On the back of a toaster's hot plate a thermal fuse must stay pressed into its cradle, or it senses the heat too late. Sizes in mm from the centre of an M3 tapped stud, heights from its face.

- Fuse: a sleeve 5 across, its axis 11 away; its top stands 0.5 above the stud's face.
- Cradle: half-round; its far side lies about 15 away, with the rim 2.5 below the stud's face.
- Two horns stand 1.2 above the face, 8.4 apart, from about 3.5 to 8 away on the fuse's side.
- One M3 screw with a 6 mm washer.
- Press with 5 to 15 N, enough for contact without crushing the sleeve. Leads may tug the fuse sideways.
- Normally up to 190 °C; must still hold at 240 °C.
- Output: 200,000 a year.

The force has to last for years at 190 °C, which rules out plastic. A leaf of stainless spring steel 301, 0.3 mm thick and 8 mm wide, does it, stamped and bent in a progressive die.

The flat leaf lies on the stud, and the fuse lifts it by 0.5 mm. From the washer's edge to the fuse is 8 mm, which makes the leaf's stiffness about 20 N/mm and the force 10 N. The stress at the washer is 80 N·mm / 0.12 mm³, about 670 MPa, so the strip must be bought in a hard temper.

Its 8 mm width fits between the horns with 0.2 mm on each side, so one screw is enough and the leaf can't turn as this is tightened. Past the fuse the end bends down by 4 mm, with an inside radius of 2 mm, and overlaps the cradle's far side. A fuse tugged sideways can't climb out.

The part in FreeCAD (millimetres):

```python
"""Fuse clip. A leaf, drawn free: fitted, the fuse lifts it by 0.5.

Drawn upside down: the stud's face is at z = 0, and +Z points toward the plate. The fuse lies toward +Y.
"""

import math

import FreeCAD as App
import Part
from FreeCAD import Vector

CLEAR_D = 3.4
FUSE_X = -3.5
CRADLE_W = 7.6
CLIP_X = 7.5
CLIP_T = 0.3
CLIP_W = 8
CLIP_R = 2
CLIP_TAIL = 4
CLIP_LEG = 4
CLIP_REACH = CLIP_X - FUSE_X + CRADLE_W / 2 + 0.5


def point(y, z):
    return Vector(-CLIP_W / 2, y, z)


def bend(r):
    """The quarter arc of radius r, from the leaf up to the leg."""
    y = CLIP_REACH - CLIP_R
    d = r * math.sqrt(0.5)
    return Part.Arc(point(y, CLIP_R - r), point(y + d, CLIP_R - d), point(y + r, CLIP_R)).toShape()


outer = Part.makePolygon([
    point(CLIP_REACH - CLIP_R, 0),
    point(-CLIP_TAIL, 0),
    point(-CLIP_TAIL, -CLIP_T),
    point(CLIP_REACH - CLIP_R, -CLIP_T),
])
leg = Part.makePolygon([
    point(CLIP_REACH + CLIP_T, CLIP_R),
    point(CLIP_REACH + CLIP_T, CLIP_LEG),
    point(CLIP_REACH, CLIP_LEG),
    point(CLIP_REACH, CLIP_R),
])
profile = Part.Wire(outer.Edges + [bend(CLIP_R + CLIP_T)] + leg.Edges + [bend(CLIP_R)])

clip = Part.Face(profile).extrude(Vector(CLIP_W, 0, 0))
clip = clip.cut(Part.makeCylinder(CLEAR_D / 2, 4 * CLIP_T, Vector(0, 0, -2 * CLIP_T)))

result = clip
Part.show(result)
```
